A vacuum gripper hangs below a robot's tool face, and something must bridge the gap. The tool face follows ISO 9409-1-50-4-M6: 63 mm rim, 31.5 mm recess 6 mm deep, four M6 threads on a 50 mm circle at 45°, and a 6 mm pin hole at 0° on the same circle. The gripper's plate is 5 mm thick, and its top lies 25.5 mm below the tool face. It has a 25 mm centre hole and repeats the screw and pin holes. A 2.5 mm thick cover lies on the plate, with a 78 mm hole round the axis. M6 screws 40 mm long come up from below. A camera housing stands 48 mm from the axis at 0°. Gripper and carton weigh about 12 kg, and the wrist turns them with up to 54 N m. 800 are wanted a year, for dry indoor use.

The gap is 25.5 mm, everything is round, and the load is modest, so a turned spacer in 6061-T6 will do. The long screws clamp plate, spacer and tool face together, and the spacer needs no threads of its own.

Each end centres itself: a 31.44 mm pilot, 4 mm high, in the tool's recess, and a 24.88 mm stub, 4 mm long, in the plate. The body is 63 mm across like the tool face. It widens to a 76 mm foot, 8 mm high, which supports the thin plate further out and still stays 1 mm clear of the cover's hole all round and 10 mm clear of the camera. A 20 mm bore saves mass.

The pin hole goes right through and is 0.02 mm tight, so one long dowel stays in the adapter and locates both neighbours. If the screws slipped, it would carry 54 / 0.025 = 2.2 kN, or 76 MPa in shear.

CAD program (CadQuery, mm):

```python
"""Gripper adapter."""

import cadquery as cq

DOWEL_PRESS = 0.02
LEAD_IN = 0.5
CLEARANCE = {2: 2.4, 3: 3.4, 4: 4.5, 5: 5.5, 6: 6.6, 8: 9, 10: 11}
ISO_FLANGE = dict(d=63, circle=50, screw=6, recess=31.5, pin=6)  # ISO 9409-1-50-4-M6
GRIPPER_PANEL = -23
GRIPPER_WALL = 2.5
DECK_TOP = GRIPPER_PANEL - GRIPPER_WALL
ADAPTER_FOOT_D, ADAPTER_FOOT = 76, 8
ADAPTER_PLAY, ADAPTER_BORE, DECK_PILOT, DECK_PLAY = 0.06, 20, 25, 0.12


def disc(diameter, bottom, top):
    return cq.Workplane("XY", origin=(0, 0, bottom)).circle(diameter / 2).extrude(top - bottom)


pilot, stub, foot = ISO_FLANGE["recess"] - ADAPTER_PLAY, DECK_PILOT - DECK_PLAY, DECK_TOP + ADAPTER_FOOT

adapter = (
    disc(ADAPTER_FOOT_D, DECK_TOP, foot).faces(">Z").edges().chamfer(1)
    .union(disc(stub, DECK_TOP - 4, DECK_TOP).faces("<Z").edges().chamfer(LEAD_IN))
    .union(disc(ISO_FLANGE["d"], foot, 0).faces(">Z").edges().chamfer(LEAD_IN))
    .union(disc(pilot, 0, 4).faces(">Z").edges().chamfer(LEAD_IN))
)

adapter = (
    adapter
    .faces(">Z").workplane(origin=(0, 0, 0))
    .hole(ADAPTER_BORE)
    .faces(">Z").workplane(origin=(0, 0, 0))
    .polarArray(ISO_FLANGE["circle"] / 2, 45, 360, 4)
    .hole(CLEARANCE[ISO_FLANGE["screw"]])
    .faces(">Z").workplane(origin=(0, 0, 0))
    .pushPoints([(ISO_FLANGE["circle"] / 2, 0)])
    .hole(ISO_FLANGE["pin"] - DOWEL_PRESS)
)

result = adapter
```
